The flexible gear of an 80:1 harmonic reducer passes torque from a fixed ring gear to the output flange: 15 Nm steady, 29 Nm at starts, 55 Nm for a moment. The flange's seating face is the datum, 25.4 mm across and sunk 1.2 mm into the flange. There the gear centres on a 10.995 mm boss, over eight M3 threads on a 19 mm circle and four 2.5 mm dowels on a 16 mm circle, midway between threads, which stand 2.05 mm high below their chamfers. A clamp ring with a flat face 24 mm across holds it down. An oval ball bearing, 41.72 mm across when round and 5 mm wide, sits centred 11.2 mm up. It turns at 2,000 rpm and must lift the rim 0.27 mm on two opposite sides. The ring gear has 162 double-arc teeth of module 0.27, with tips at 43.34 mm, from 9 to 14.5 mm; below it is a 45 mm bore. It runs in grease. Volume: 3,000 a year.

Four thousand bends a minute call for a thin cup without distortion. I cut it from 42CrMo4 bar already tempered to 30 to 34 HRC, because hardening afterwards would move the wall. It is turned in one chucking, the bores are ground, and the teeth are hobbed last, because a hob can follow them where they dip toward the mouth.

With two teeth fewer than the ring, it has 160. The bore is 41.73 mm, a slide fit on the bearing. The wall is 0.22 mm thick. The diaphragm is 0.18 mm and thickens to 0.3 mm at the hub, where 55 Nm gives 183 MPa of shear beside the fillet.

The cup is 14 mm long, and its rim flares: lift grows from 0.20 mm at the back of the 5 mm tooth band to 0.36 mm at the mouth. So the whole tooth sinks 0.11 mm toward the mouth, and the tips fall 0.18 mm toward the back.

The hub is 2.4 mm thick. Dowels reaching 2.05 mm into it press on their holes with 335 MPa at 55 Nm, with no help from friction.

The model, in FreeCAD:

```python
"""Flexspline. The cup, free and round as it is cut. The oval bearing springs its rim by 0.27 mm over the balls."""

import FreeCAD as App
import Part
from FreeCAD import Vector
from math import asin, cos, degrees, hypot, pi, radians, sin, tan

EDGE = 0.3  # chamfer on rims, pilots and seats
BREAK = 0.15  # chamfer on thin rings and hole mouths
MODULE = 0.27
CUP_TEETH = 160
PRESSURE_ANGLE, TIP_ARC, FOOT_ARC, TIP_ROUND = 20, 2, 3.5, 0.08  # double-arc flanks with rounded tips and roots
ADDENDUM, TIP_FLANK, FOOT_FLANK = 0.2, 0.16, 0.22  # from the pitch line to the tip, and to the ends of the two arcs
THINNING = 0.001
CUP_PITCH_R = MODULE * CUP_TEETH / 2
CUP_TIP_R = CUP_PITCH_R + ADDENDUM
CUP_BORE = 41.73
CUP_L, CUP_WALL, CUP_CORNER = 14, 0.22, 0.8
DIAPHRAGM_T, ROOT_T, ROOT_D = 0.18, 0.3, 34  # it thickens from ROOT_D to the hub; the wave bends it with 170 MPa at most
ROOT_BLEND = 40
CUP_TEETH_W, BAND_RAMP = 5, 1.25
MOUTH_RELIEF = 0.11  # the whole tooth, flanks and root too, sinks so far from the ball row to the mouth
BACK_RELIEF = 0.18  # the tips fall so far from the ball row to the back, where the flanks are clear already
HUB_D, HUB_T, HUB_FILLET = 24.4, 2.4, 1
CENTRE_D = 11
CUP_SCREW_CIRCLE, CUP_SCREWS, CUP_SCREW_ANGLE = 19, 8, 37
CUP_SCREW_HOLE = 3.2
BETWEEN_SCREWS = 180 / CUP_SCREWS
DOWEL_CIRCLE = 16
DOWELS = 4
DOWEL_D = 2.5
WAVE_W, WAVE_SUNK = 5, 0.3  # width, and depth below the cup's rim
CAM_ANGLE = 6
CUP_GAP_ANGLE = CAM_ANGLE - CUP_SCREW_ANGLE + 180 / CUP_TEETH  # a tooth of the cup stands in a gap of the ring on the long axis
BALL_ROW_Z = CUP_L - WAVE_SUNK - WAVE_W / 2  # in the cup

AXIS = Vector(0, 0, 1)


def polar(r, angle):
    return Vector(r * cos(radians(angle)), r * sin(radians(angle)), 0)


def arc_points(start, heading, radius, turn):
    """Start, middle and end of an arc that leaves start along heading and turns left."""
    centre = start + polar(radius, heading + 90)
    return [start, centre + polar(radius, heading - 90 + turn / 2), centre + polar(radius, heading - 90 + turn)]


def tooth_gap(teeth):
    """The gap on +x, with a tip round, a convex and a concave arc on each flank, and a round root."""
    def turn(arc, height):
        return degrees(asin(sin(radians(PRESSURE_ANGLE)) + height / arc)) - PRESSURE_ANGLE

    def across(p):
        return Vector(p.x, -p.y, 0)

    pitch_r = MODULE * teeth / 2
    on_pitch = polar(pitch_r, degrees((pi * MODULE / 2 + THINNING) / 2 / pitch_r))
    to_tip = 180 / teeth + PRESSURE_ANGLE
    tip_turn, foot_turn = turn(TIP_ARC, TIP_FLANK), turn(FOOT_ARC, FOOT_FLANK)

    tip = arc_points(on_pitch, to_tip, TIP_ARC, tip_turn)
    top = arc_points(tip[2], to_tip + tip_turn, TIP_ROUND, 90 - PRESSURE_ANGLE - tip_turn)
    foot = arc_points(on_pitch, to_tip + 180, FOOT_ARC, foot_turn)

    # the root runs on from the foot, with its centre on the x axis
    foot_end = foot[2]
    root_angle = radians(to_tip + 90 + foot_turn)
    root_r = foot_end.y / sin(root_angle)
    root = [foot_end, Vector(foot_end.x - root_r * (1 + cos(root_angle)), 0, 0), across(foot_end)]

    arcs = [top, tip, foot, root] + [[across(p) for p in arc] for arc in (foot, tip, top)]
    edges = [Part.Arc(*arc).toShape() for arc in arcs]
    edges.append(Part.LineSegment(across(top[2]), top[2]).toShape())
    return Part.Face(Part.Wire(edges))


def cup_section():
    """Hub, diaphragm with its tapered root, wall, and the crowned blank of the tooth band."""
    bore_r, wall_r = CUP_BORE / 2, CUP_BORE / 2 + CUP_WALL
    under_z, band_z = HUB_T - DIAPHRAGM_T, CUP_L - CUP_TEETH_W
    corners = [  # x, z, fillet radius
        (CENTRE_D / 2 + EDGE, 0, 0),
        (HUB_D / 2, 0, 0),
        (HUB_D / 2, HUB_T - ROOT_T, HUB_FILLET),
        (ROOT_D / 2, under_z, ROOT_BLEND),
        (wall_r, under_z, CUP_CORNER + CUP_WALL),
        (wall_r, band_z - BAND_RAMP, 0),
        (CUP_TIP_R - BACK_RELIEF, band_z, 0),
        (CUP_TIP_R, BALL_ROW_Z, 0),
        (CUP_TIP_R - MOUTH_RELIEF, CUP_L, 0),
        (bore_r + BREAK, CUP_L, 0),
        (bore_r, CUP_L - EDGE, 0),
        (bore_r, HUB_T, CUP_CORNER),
        (CENTRE_D / 2, HUB_T, 0),
        (CENTRE_D / 2, EDGE, 0),
    ]
    points = [Vector(x, 0, z) for x, z, radius in corners]
    edges = []
    start = points[-1]
    for i, corner in enumerate(points):
        radius = corners[i][2]
        if radius:
            back = (points[i - 1] - corner).normalize()
            ahead = (points[i + 1] - corner).normalize()
            half = back.getAngle(ahead) / 2
            first = corner + back * (radius / tan(half))
            middle = corner + (back + ahead).normalize() * (radius / sin(half) - radius)
            last = corner + ahead * (radius / tan(half))
            edges.append(Part.LineSegment(start, first).toShape())
            edges.append(Part.Arc(first, middle, last).toShape())
            start = last
        else:
            edges.append(Part.LineSegment(start, corner).toShape())
            start = corner
    return Part.Face(Part.Wire(edges))


to_mouth = CUP_L - BALL_ROW_Z
over_balls = tooth_gap(CUP_TEETH).translated(Vector(0, 0, BALL_ROW_Z))
sinking = Vector(-MOUTH_RELIEF, 0, to_mouth).normalize() * (hypot(MOUTH_RELIEF, to_mouth) + BREAK)
gap = over_balls.extrude(Vector(0, 0, to_mouth - CUP_TEETH_W - BAND_RAMP)).fuse(over_balls.extrude(sinking))

# the seam of the blank lies in a gap, so that it splits no tooth tip
cup = cup_section().revolve(Vector(0, 0, 0), AXIS, 360).rotated(Vector(0, 0, 0), AXIS, CUP_GAP_ANGLE)

below = Vector(0, 0, -1)
holes = [Part.makeCylinder(CUP_SCREW_HOLE / 2, HUB_T + 2, polar(CUP_SCREW_CIRCLE / 2, i * 360 / CUP_SCREWS) + below)
         for i in range(CUP_SCREWS)]
holes += [Part.makeCylinder(DOWEL_D / 2, HUB_T + 2, polar(DOWEL_CIRCLE / 2, BETWEEN_SCREWS + i * 360 / DOWELS) + below)
          for i in range(DOWELS)]
cup = cup.cut(holes)

gaps = [gap.rotated(Vector(0, 0, 0), AXIS, CUP_GAP_ANGLE + i * 360 / CUP_TEETH) for i in range(CUP_TEETH)]
cup = cup.cut(gaps)

result = cup
Part.show(result)
```
